The lid covers the sample bay of an optical instrument and must keep daylight out. Datum: centre of the bay's round front, z from the bench.

It shuts on a front rim at z 81, outside a lip of radius 82.8 and 3 high. At the right the rim ramps from (x 39, z 81) to (x 53, z 108). Behind y 14, and right of x 66.5 also forward to y -72, it shuts on a ledge at z 126, round a rib 3 high spanning x -69 to 70, y 24 to 139. Ahead of y -72 the seat stays at z 108. Right of x 75 the deck stands at z 131. A cuvette reaches z 133.5 at (3,73).

Hinge axis: y 169.5, z 141.5. A knuckle of radius 12.5 fills x ±39.5; beyond it stand two blades, 9 x 9 x 3, with screws at x ±44, 0.45 Nm friction each. It opens 95 degrees.

It carries a catch (screw at (0,-73), top z 88.5), a 6 x 3 magnet at (67.5,-66), face z 126.4, and a handle: tips (±47,-51), front arc 70, rear arc 54, screw (0,-30). Pull there: 8 N. A rubber plug shuts a 4 mm hole through the lid's rear wall at x 0, z 151. 3,000 a year.

Light must find no straight gap, so the lid overlaps its seat instead of just resting on it. A round skirt of radius 86 mm and 2.5 mm wall goes down outside the lip with about 0.7 mm to spare. Behind it, straight walls stand outside the rib. In front of the rib, the right wall stands 5 mm deep beside the deck's edge, and the front wall hangs down past the ledge's end. A cross wall closes the rear in front of the knuckle. The 4 mm hole in this wall would let daylight straight in, so its plug must be in place whenever the instrument measures.

It is moulded in opaque PC-ABS, 2.5 mm thick, as these curves with bosses inside would be many pieces otherwise. The roof rises 10.5 degrees to the rear and has a dome 12 mm high, which clears the cuvette easily.

The hinges decide the rear. Each blade twists with 0.45 Nm; over half its 9 mm width that is up to 100 N on the screw. So a lug 13 mm high stands on each blade and gives the screw about 10 mm of plastic, which clamps the lug flat on the blade, without play. The handle sits in a recess 3 mm deep, so that its screw needn't stop it from turning.

The model, in CadQuery:

```python
"""Lid."""

from math import cos, radians, sin, sqrt, tan
import cadquery as cq


def polar(r, angle):
    return r * cos(radians(angle)), r * sin(radians(angle))


def slope(angle):
    return tan(radians(angle))


def rect(x0, x1, y0, y1):
    return cq.Wire.makePolygon([(x0, y0, 0), (x1, y0, 0), (x1, y1, 0), (x0, y1, 0)], close=True)


DRAFT = 1
BELT_Z = 108
DECK_Z = 131
RIM_Z = 81
CUT_Y = 14
RAMP = [(39, RIM_Z, 3), (53, BELT_Z, 9)]
BAY_X = 66.5
LEDGE_Z = 126
MAGNET_D = 6
MAGNET_H = 3
HINGE_Y = 169.5
HINGE_Z = 141.5
KNUCKLE_X = 39.5
BLADE, BLADE_SCREWS, LUG_H = (9, 9, 3), [(-44, HINGE_Y), (44, HINGE_Y)], 13  # each blade is screwed to a lug of the lid
LUG_Z = HINGE_Z + BLADE[2] / 2
LID_WALL, LID_X, LID_FRONT, LID_BACK, LID_TAIL, LID_PITCH, CHEEK = 2.5, 74.2, -75.5, 144, 178, 10.5, (44, 4)
SKIRT_R, SKIRT_LEAN = 86, 7
ROOF = cq.Plane(origin=(0, LID_FRONT, DECK_Z), xDir=(1, 0, 0), normal=(0, *polar(1, 90 + LID_PITCH)))
DOME, DOME_H, DOME_LEAN = (140, 189), 12, 17
GRIP_TIP = (47, -51)
GRIP_BOW = 70
GRIP_Z = 157.5
GRIP_SEAT = 3
GRIP_SCREW = (0, -30, 145)
PLUG_Z, PLUG_D = 151, 4
CATCH_Z = (84.1, 88.5)
CATCH_SCREW = (0, -73)
LID_MAGNET = (67.5, -66, LEDGE_Z + 0.4)


def above_roof(offset):
    """The space above the sloping roof, or above a plane parallel to it."""
    return cq.Workplane(ROOF).workplane(offset=offset).rect(700, 700).extrude(200)


def drafted(outline, at, z0, z1, lean, inset=0, edge=0, roof=False):
    """A prism from z0 to z1 (or to the sloping roof) that has this outline at the height at, and narrows upward by lean."""
    wide, narrow = (z0, z1) if lean > 0 else (z1, z0)
    grow = (at - wide) * slope(lean) - inset
    if grow:
        sharp = all(e.geomType() == "LINE" for e in outline.Edges())
        outline = outline.offset2D(grow, "intersection" if sharp and grow > 0 else "arc")[0]
    part = (
        cq.Workplane()
        .add(outline)
        .toPending()
        .extrude(narrow - wide, taper=abs(lean))
        .translate((0, 0, wide))
    )
    if roof:
        part = part.cut(above_roof(-inset))
    if edge > max(inset, 0):
        part = part.faces(">Z").edges().fillet(edge - inset)
    return part


def boss(places, d, z_tip, z_root, lean=DRAFT):
    """Round bosses or core pins, d across at the tip, that widen toward the root."""
    length = abs(z_root - z_tip)
    tip, way = cq.Vector(0, 0, z_tip), cq.Vector(0, 0, 1 if z_root > z_tip else -1)
    if lean:
        pin = cq.Solid.makeCone(d / 2, d / 2 + length * slope(lean), length, tip, way)
    else:
        pin = cq.Solid.makeCylinder(d / 2, length, tip, way)
    return cq.Workplane().pushPoints(places).eachpoint(lambda loc: pin.moved(loc))


def skirt_plan():
    wire = (
        cq.Workplane()
        .moveTo(*polar(SKIRT_R, 135))
        .threePointArc(polar(SKIRT_R, 220), polar(SKIRT_R, 305))
        .lineTo(40, 60)
        .close()
        .val()
    )
    return wire.fillet2D(20, wire.Vertices())


def dome_plan():
    w, length = DOME
    return (
        cq.Workplane()
        .moveTo(-w / 2, w / 2 - 1)
        .threePointArc((0, -1), (w / 2, w / 2 - 1))
        .lineTo(w / 2, length - w / 2 - 1)
        .threePointArc((0, length - 1), (-w / 2, length - w / 2 - 1))
        .close()
        .val()
    )


def grip_plan(front, back=54):
    x, y = GRIP_TIP
    wire = (
        cq.Workplane()
        .moveTo(-x, y)
        .threePointArc((0, y - front + sqrt(front**2 - x**2)), (x, y))
        .threePointArc((0, y + back - sqrt(back**2 - x**2)), (-x, y))
        .close()
        .val()
    )
    return wire.fillet2D(4, wire.Vertices())


def lid_body(inset):
    """The lid's outside down to the bay's rim, or with an inset the room in it."""
    box_plan = cq.Wire.makePolygon(
        [(-LID_X, 10, 0), (15, LID_FRONT, 0), (LID_X, LID_FRONT, 0), (LID_X, LID_TAIL, 0), (-LID_X, LID_TAIL, 0)],
        close=True,
    )
    skirt = drafted(skirt_plan(), RIM_Z, RIM_Z - 2, 165, SKIRT_LEAN, inset, 3, True)
    box = drafted(box_plan, LEDGE_Z, RIM_Z - 2, 200, DRAFT, inset, 3, True)
    dome = drafted(dome_plan(), 0, -3, DOME_H - inset, DOME_LEAN, inset, 6)
    dome = cq.Workplane(obj=dome.val().moved(cq.Location(ROOF)))
    # seat of the grip
    seat = drafted(grip_plan(GRIP_BOW), GRIP_Z, 120, 170, -0.5, -inset - 0.3)
    seat = seat.intersect(above_roof(DOME_H - GRIP_SEAT - inset))
    gap = CHEEK[0] + inset * CHEEK[1] / LID_WALL
    return (
        skirt.union(box)
        .union(dome)
        .cut(seat)
        .cut(drafted(rect(-gap, gap, LID_BACK - inset, 200), HINGE_Z, RIM_Z, 200, -0.5))
    )


def lid_seat():
    """What the lid shuts on: the bay's rim, the ramp and the ledge."""
    (x0, _, r0), (x1, _, r1) = RAMP
    rim = (
        cq.Workplane("XZ", origin=(0, 30, 0))
        .polyline([
            (-130, 60), (130, 60), (130, LEDGE_Z), (BAY_X + 1, LEDGE_Z), (BAY_X, BELT_Z + 1),
            (x1 - 1, BELT_Z + 1), (x0 - 1, RIM_Z + 0.3), (-130, RIM_Z + 0.3),
        ])
        .close()
        .extrude(160)
        .edges(cq.selectors.NearestToPointSelector((x1 - 1, -50, BELT_Z + 1)))
        .fillet(r1)
        .edges(cq.selectors.NearestToPointSelector((x0 - 1, -50, RIM_Z + 0.3)))
        .fillet(r0)
    )
    ledge = (
        cq.Workplane("YZ", origin=(-130, 0, 0))
        .polyline([(CUT_Y - 4, 60), (230, 60), (230, LEDGE_Z + 26), (HINGE_Y - 1, LEDGE_Z), (CUT_Y - 0.5, LEDGE_Z)])
        .close()
        .extrude(260)
    )
    front = (
        cq.Workplane("YZ", origin=(BAY_X - 5, 0, 0))
        .polyline([
            (-130, BELT_Z + 1), (LID_FRONT + LID_WALL, BELT_Z + 1),
            (LID_FRONT + LID_WALL + 1, LEDGE_Z + 1), (-130, LEDGE_Z + 1),
        ])
        .close()
        .extrude(130 - (BAY_X - 5))
    )
    return rim.union(ledge).cut(front)


def lugs(z0, z1, lean, reach):
    """Prisms on the outline of the hinges' blades, from beside the knuckle out to reach."""
    half = BLADE[1] / 2 + 0.2
    lug = drafted(rect(KNUCKLE_X + 0.2, reach, HINGE_Y - half, HINGE_Y + half), LUG_Z, z0, z1, lean)
    return lug.mirror("YZ", union=True)


def blade_notches():
    return lugs(LEDGE_Z - 2, LUG_Z, 3, sum(CHEEK) + 1)


def plug_hole():
    return cq.Workplane(
        obj=cq.Solid.makeCylinder(PLUG_D / 2, 70, cq.Vector(0, LID_BACK - 4, PLUG_Z), cq.Vector(0, 1, 0))
    )


def make_lid():
    # rear wall, and bosses for the catch, the grip and the magnet
    inside = (
        drafted(rect(-80, 80, LID_BACK - LID_WALL, LID_BACK - 0.3), HINGE_Z, LEDGE_Z, 190, -0.5)
        .union(boss([CATCH_SCREW], 4.6, CATCH_Z[1], 160, 0.5))
        .union(drafted(rect(-0.7, 0.7, -90, CATCH_SCREW[1]), CATCH_Z[1], CATCH_Z[1], 160, -0.5))
        .union(boss([GRIP_SCREW[:2]], 9, GRIP_SCREW[2], 170))
        .union(boss([LID_MAGNET[:2]], MAGNET_D + 3, LID_MAGNET[2], 140))
        .intersect(lid_body(LID_WALL / 2))
    )
    return (
        lid_body(0)
        .cut(lid_body(LID_WALL))
        .union(inside)
        .cut(lid_seat())
        .cut(blade_notches())
        .cut(plug_hole())
        .union(lugs(LUG_Z, LUG_Z + LUG_H, DRAFT, CHEEK[0] + 2))
        .cut(boss(BLADE_SCREWS, 2.65, LUG_Z + LUG_H - 2, LUG_Z, 0.5))
        .cut(boss([LID_MAGNET[:2]], MAGNET_D + 0.1, LID_MAGNET[2] + MAGNET_H, LID_MAGNET[2], 0))
        .cut(boss([CATCH_SCREW], 1.7, CATCH_Z[1] + 7, CATCH_Z[0], 0))
        .cut(boss([GRIP_SCREW[:2]], 3.4, 140, 170, 0))
    )


result = make_lid()
```
